Design the layer between a small circulating pump and the plastic drip tray that carries it, inside a laboratory chiller.

- Pump: 0.4 kg, running continuously. Its flat foot is 68 x 40 mm with 3 mm corners, 2.5 mm thick, with two 5 mm holes 56 mm apart on the long centre line.
- Tray: the foot is carried on two ribs, 40 mm long and about 1.3 mm wide at the crown, one across each hole position. Each rib has a round boss of 9.2 mm at its middle, and an M4 stud, fixed in the steel base below the tray, stands up through the boss.
- The studs reach 13 mm above the crowns and must still take a 5 mm high lock nut on top of the foot.
- The pump's inlet is 20 mm above the underside of its foot. The tank outlet that feeds it is 22 mm above the crowns, and the two should be level.
- Hum should not pass straight into the tray.
- Water or 20% glycol may drip on it.
- 2,000 pieces a year.

The pump runs all day on a flat foot, and the tray offers it only two narrow ribs. A rubber sheet between them damps the hum that would pass through the ribs, and lets the foot bed down on the crowns. EPDM stands water and glycol. The shape is flat, so a steel-rule die cuts it from sheet.

Thickness is 2 mm. That makes up the difference between the tank outlet at 22 mm and the pump inlet at 20 mm, so the two are level. Above the crowns, pad, foot and nut take 2 + 2.5 + 5 = 9.5 mm of the stud's 13 mm.

The pad alone does not keep the hum out. A nut straight on the foot bears hard on it, and hum runs past the rubber, down the stud and into the steel base that carries the tray. So each nut goes on over an EPDM washer, 9 x 4.5 mm and 1.5 mm thick, under a 0.8 mm steel washer, and is drawn up only until the rubber is lightly gripped. The stack is then 9.5 + 1.5 + 0.8 = 11.8 mm, still within the 13 mm. The foot is centred before the nuts are drawn up, so that its 5 mm holes stand 0.5 mm clear of the studs all round and hum finds no way across there. The washers are separate bought parts, two of each to a pump; the model below is the pad.

The outline repeats the foot, 68 x 40 mm with 3 mm corners, so one piece covers both ribs over their full length and fits either way round. Two 4.5 mm holes, 56 mm apart, drop over the M4 studs with 0.25 mm to spare all round and keep the pad in place before the pump goes on.

The part in build123d (millimetres):

```python
"""Pump pad. The nuts above the foot bear on rubber washers of their own."""

from build123d import *

M4_CLEAR = 4.5
PUMP_FOOT = (68, 40)
PUMP_BOLTS = 56
PUMP_PAD_T = 2
CUT = Mode.SUBTRACT


def grid(place, dx, dy, nx=2, ny=2):
    return [place * Pos((i - (nx - 1) / 2) * dx, (j - (ny - 1) / 2) * dy) for i in range(nx) for j in range(ny)]


def lifted(places, z):
    return [place * Pos(0, 0, z) for place in places]


def rod(d, z0, z1, at=(Pos(),), mode=Mode.ADD):
    with Locations(*lifted(at, (z0 + z1) / 2)):
        Cylinder(d / 2, z1 - z0, mode=mode)


def pad(size, z0, z1, at=(Pos(),), r=0, grow=0, taper=0, mode=Mode.ADD):
    """A rectangle with corners of radius r, extruded from z0 to z1."""
    with BuildSketch(*lifted(at, z0)) as sketch:
        w, h = size[0] + grow, size[1] + grow
        RectangleRounded(w, h, r) if r else Rectangle(w, h)
    extrude(sketch.sketch, z1 - z0, taper=taper, mode=mode)


def pierce(places, d):
    rod(d, -4, 4, places, CUT)


with BuildPart() as cushion:
    pad(PUMP_FOOT, 0, PUMP_PAD_T, r=3)
    pierce(grid(Pos(), PUMP_BOLTS, 0, ny=1), M4_CLEAR)

result = cushion.part
```
